The waist joint of a humanoid robot has a 160:1 reducer, with its encoder board at the motor end. The board must also read the slow output's angle. This part brings that angle back through the hollow motor shaft. No leads pass here.

Positions along the axis, from the housing's front face toward the motor end:
- Output flange: 8.03 mm bore, from -13.8 to 17.6 mm. The part is held here and turns with it.
- Motor shaft: 9.1 mm bore, turning at up to 800 rpm round the part.
- Plain bush in that shaft: 8.1 mm bore, from 91.8 to 96.8 mm.
- Magnet ring for the reader: 8.05 mm bore, from 97.1 to 99.1 mm. Nothing may stand beyond it.

The only torque is the bush's friction. Dry and enclosed; 50 a year.

What turns with the output must be slim, straight and almost free of load, so drawn 6061 tube of 8 x 6 mm does it, once its outside has been measured. It is sawn to 101.1 mm, countersunk 0.4 mm inside at both ends, and tumbled. The outside must be 7.97 to 8.01 mm. Drawn tube is commonly held only to about ±0.08 mm, and at 8.08 mm it would enter neither the flange nor the magnet ring. So the stock is measured before it is sawn: thicker tube is polished down to 8.01 mm in the lathe, and thinner tube isn't used.

One end starts 2 mm in front of the housing's face and lies 19.6 mm deep in the flange's bore, which gives the adhesive a long joint. The other end finishes flush with the magnet ring at 99.1 mm.

Between flange and bush the tube spans 74 mm, with 0.55 mm of air to the motor shaft all round. The bush keeps the far end central, so the magnets run true under their reader. At 800 rpm the bush rubs at 0.34 m/s with hardly any load. The tube weighs about 6 g.

The model, in CadQuery:

```python
"""Waist joint wire tube."""

import cadquery as cq

HEADS = {"Cap": {2: (3.8, 2), 2.5: (4.5, 2.5), 3: (5.5, 3), 4: (7, 4), 5: (8.5, 5), 6: (10, 6)}}
WIRE_TUBE = (8, 6)
TUBE_TOP = 1.8


def joint_sizes(roller, m, spline_w, spline_screw, cup, stack, ends, brake_h):
    """A joint module lies along z: the housing's front face is z = 0, the output is below it, the cap above."""
    z_back = roller[2] - 2  # the crossed roller bearing stands 2 proud, as the link's pilot
    z_cup = z_back + 1.5
    z_seat = z_cup + cup
    z_plate = z_seat + spline_w
    z_heads = z_plate + 2 + HEADS[spline_screw][m][1]
    z_stack = z_heads + 1.5 + ends
    z_shield = z_stack + stack + ends + 1
    z_end = z_shield + 4
    z_board = z_end + brake_h + 2.5
    return z_board


z_board = joint_sizes(roller=(50, 80, 13), m=4, spline_w=10, spline_screw="Cap", cup=21.8,
                      stack=13, ends=5.5, brake_h=14)

(outer, inner), top = [d / 2 for d in WIRE_TUBE], z_board + TUBE_TOP
wire_tube = (
    cq.Workplane("XZ")
    .polyline([(inner + 0.4, -2), (outer, -2), (outer, top), (inner + 0.4, top), (inner, top - 0.4), (inner, -1.6)])
    .close()
    .revolve(360, (0, 0), (0, 1))
)

result = wire_tube
```
